Background: the fixed arm of a welding gun carries 9 V DC and must not touch the gun's frame. One of these parts lies on each side of it, between the arm and a metal packing block.

Datum: centre of the screw pattern.
- Four M12 screws at x ±21.5, z ±31 mm, pulling up to 70 kN each. Inside the arm they run in insulating sleeves, Ø16 mm.
- Two insulating dowels, Ø16 mm, at x 0, z −47 and +39 mm.
- Arm's flat face: x −40 to +64, z −71 to +55 mm.
- The packing block is machined to suit this part's thickness.
- The joint passes 1.8 kN m in its own plane by friction.
- Damp, oil mist, warm arm.
- 2,000 a year.

Nine volts need hardly any thickness, but the screws press hard and the joint must not creep. A sheet of phenolic laminate, 3 mm thick, does both jobs: it insulates, and so thin a layer has little to give.

The outline is 92 × 116 mm with 6 mm corners and lies wholly on the arm's face. Less the holes, 9,700 mm² carry 4 × 70 = 280 kN, or 29 MPa, which the laminate bears flatwise. Both faces together hold 280 × 0.12 × 2 × 37.7 mm = 2.5 kN m by friction, against 1.8. That is at full pull: the 1.8 kN m need 50 kN from each screw, and so much must be left after scatter in tightening and settling of the laminate. A torque wrench doesn't ensure that: it can leave 70 / 1.6 = 44 kN, which holds only 1.6 kN m. So the screws must be tightened by their measured stretch, to between 60 and 70 kN, and what is left of it after a warm run is still to be measured.

The screw holes are 13.5 mm, so the screws pass freely. The dowel holes are 16 mm and fit closely, as the dowels place the arm. Flat sheet with six round holes is quickly routed, and the same piece serves either side.

CAD program (build123d, mm):

```python
"""Arm insulator, flat on XY, with the brief's z as y. The brief's datum, the screw pattern's centre, is at x -163.5, y 5."""

import math
from collections import namedtuple
from build123d import *

Z = Vector(0, 0, 1)


def grid(us, vs):
    return [(u, v) for u in us for v in vs]


Thread = namedtuple("Thread", "pitch clear head sink key")  # ISO 4762 heads, ISO 273 holes
M = {
    3: Thread(0.5, 3.4, 5.5, 6.5, 2.5), 4: Thread(0.7, 4.5, 7, 8.5, 3), 5: Thread(0.8, 5.5, 8.5, 9.5, 4),
    6: Thread(1, 6.6, 10, 11, 5), 8: Thread(1.25, 9, 13, 14, 6), 10: Thread(1.5, 11, 16, 17.5, 8),
    12: Thread(1.75, 13.5, 18, 19.5, 10), 16: Thread(2, 17.5, 24, 26, 14), 20: Thread(2.5, 22, 30, 33, 17),
    24: Thread(3, 26, 36, 40, 19),
}
INSULATOR = 3
FIXED_BOLTS = grid((-185, -142), (-26, 36))
FIXED_DOWELS = grid((-163.5,), (-42, 44))
GUN_DOWEL = 16


def outline(points):
    """A face inside corners (u, v). A third number rounds the corner, or chamfers it if negative."""
    corners = []
    for before, here, after in zip(points[-1:] + points[:-1], points, points[1:] + points[:1]):
        corner, size = Vector(here[:2]), here[2] if len(here) > 2 else 0
        back, on = ((Vector(p[:2]) - corner).normalized() for p in (before, after))
        half = math.radians(back.get_angle(on)) / 2
        leg = size / math.tan(half) if size > 0 else -size
        crown = corner + (back + on).normalized() * (size / math.sin(half) - size) if size > 0 else None
        corners.append((corner + back * leg, crown, corner + on * leg))
    edges = []
    for (start, crown, end), following in zip(corners, corners[1:] + corners[:1]):
        if crown is not None:
            edges.append(Edge.make_three_point_arc(start, crown, end))
        elif start != end:
            edges.append(Edge.make_line(start, end))
        if end != following[0]:
            edges.append(Edge.make_line(end, following[0]))
    return Face(Wire(edges))


def oblong(width, height, radius=0, u=0, v=0):
    """The corners of a rounded rectangle about (u, v)."""
    return [(u + a * width / 2, v + b * height / 2, radius) for a, b in ((-1, -1), (1, -1), (1, 1), (-1, 1))]


def inset(points, by):
    """The same corners, moved inward."""
    corners = [Vector(p[:2]) for p in points]
    sense = math.copysign(1, sum(a.cross(b).Z for a, b in zip(corners, corners[1:] + corners[:1])))
    moved = []
    for before, here, after, point in zip(corners[-1:] + corners[:-1], corners, corners[1:] + corners[:1], points):
        first, second = (here - before).normalized(), (after - here).normalized()
        mitre = Z.cross(first + second) * (sense * by / (1 + first.dot(second)))
        radius = point[2] - by * math.copysign(1, sense * first.cross(second).Z) if len(point) > 2 and point[2] else 0
        moved.append((here.X + mitre.X, here.Y + mitre.Y, radius))
    return moved


def slab(points, start, end, at=Plane.XY, mode=Mode.ADD, draft=0):
    """Extrudes an outline along the plane's normal; with draft it narrows from start to end."""
    face = at.offset(start) * outline(points)
    if draft:
        narrow = inset(points, abs(end - start) * math.tan(math.radians(draft)))
        loft([face, at.offset(end) * outline(narrow)], ruled=True, mode=mode)
    else:
        extrude(face, end - start, dir=at.z_dir, mode=mode)


def rounds(diameter, start, end, at=Plane.XY, points=((0, 0),), mode=Mode.ADD):
    """Cylinders along the plane's normal."""
    with Locations(*[at.location * Pos(u, v, (start + end) / 2) for u, v in points]):
        Cylinder(diameter / 2, abs(end - start), mode=mode)


def drill(at, points, diameter, depth, above=0):
    rounds(diameter, above, -depth, at, points, Mode.SUBTRACT)


BLOCK_OUTLINE = oblong(92, 116, 6, -154, 2)
thickness = INSULATOR
shape = BLOCK_OUTLINE
bolt_holes = FIXED_BOLTS
dowels = FIXED_DOWELS

with BuildPart() as packing:
    slab(shape, 0, thickness)
    drill(Plane.XY, bolt_holes, M[12].clear, 0, thickness)
    drill(Plane.XY, dowels, GUN_DOWEL, 0, thickness)

result = packing.part
```
